Sealed carbon tubes hold an underwater frame together and help it float. This part closes a tube's end and ties it to the frame. Datum: the tube's end face.
- Tube: 30 outside, 28 bore, with a 15° lead-in 1.5 long.
- Keep water out at 10 bar, and at 15 bar in the proof test.
- Beyond the tube's end it lies in a socket 30.5 across and 20.6 deep.
- An M5 screw crosses the socket 6.5 beyond the tube's end, and reaches at least 4.5 past the axis. It must hold here, since the carbon may not be drilled.
- The screw pulls outward with up to 90 N.
- Fresh and salt water; add as little weight in water as possible.
- 200 a year.

ABS is barely heavier than water, turns cleanly from rod and bonds well with epoxy, so I turn the plug in one piece.

A head 30 across and 20 long stays outside the tube and takes the M5 thread, drilled right across. The screw has at least 19.5 mm of engagement. Pressure pushes the head onto the tube's end: at 15 bar, 1,060 N on the 55 mm² left beside the lead-in is 19 MPa, which ABS bears.

The spigot is 27.8 across and 18 long. Near its inner end a groove of 24.7 holds a 2 mm O-ring, squeezed to 1.65, or 18%. The 13 mm between head and groove is for the bond: about 1,000 mm², so 90 N gives under 0.1 MPa. A 20 mm bore, 18 deep, takes some 6 g out of the spigot and leaves 2.35 mm under the groove.

CAD program (CadQuery, mm):

```python
"""Tube plug. z = 0 is the head's outer face, and z points out of the tube; the tube's end face, the brief's datum, lies at z = -20."""

import cadquery as cq

TUBE_D = 30
TUBE_END = 215.5                                   # the head's outer face, from the frame's middle
TUBE_BORE = 28
CROSS_Y = 202                                      # the cross screw's axis, from the frame's middle
PLUG_D, PLUG_L, PLUG_HEAD, PLUG_EDGE = TUBE_BORE - 0.2, 38, 20, 0.5      # the cross screw goes into the head, beyond the tube's end
PLUG_GLAND_D = 24.7
PLUG_GLAND_W = 2.7
PLUG_GLAND = -34.5
PLUG_BORE, PLUG_HOLLOW = 20, PLUG_L - PLUG_HEAD


def plug_body(bore):
    """The head takes the cross screw, and bears the water's pressure on the tube's end. The spigot is bonded in, its ring wetted with the epoxy:
    1,000 mm2 of bond hold 2 kN, against the cross screw's pull of 90 N."""
    plug = (
        cq.Workplane("XY")
        .circle(TUBE_D / 2)
        .extrude(-PLUG_HEAD)
        .faces("<Z")
        .workplane()
        .circle(PLUG_D / 2)
        .extrude(PLUG_L - PLUG_HEAD)
        .faces("<Z or >Z")
        .edges()
        .chamfer(PLUG_EDGE)
    )
    gland = (
        cq.Workplane("XY", origin=(0, 0, PLUG_GLAND))
        .circle(TUBE_D / 2)
        .circle(PLUG_GLAND_D / 2)
        .extrude(PLUG_GLAND_W / 2, both=True)
    )
    hollow = cq.Workplane("XY", origin=(0, 0, -PLUG_L)).circle(bore / 2).extrude(PLUG_HOLLOW)
    return plug.cut(gland).cut(hollow)


PLUG_SIDE = cq.Workplane("YZ", origin=(TUBE_D / 2, 0, CROSS_Y - TUBE_END))


def make_tube_plug():
    return plug_body(PLUG_BORE).copyWorkplane(PLUG_SIDE).hole(5)


result = make_tube_plug()
```
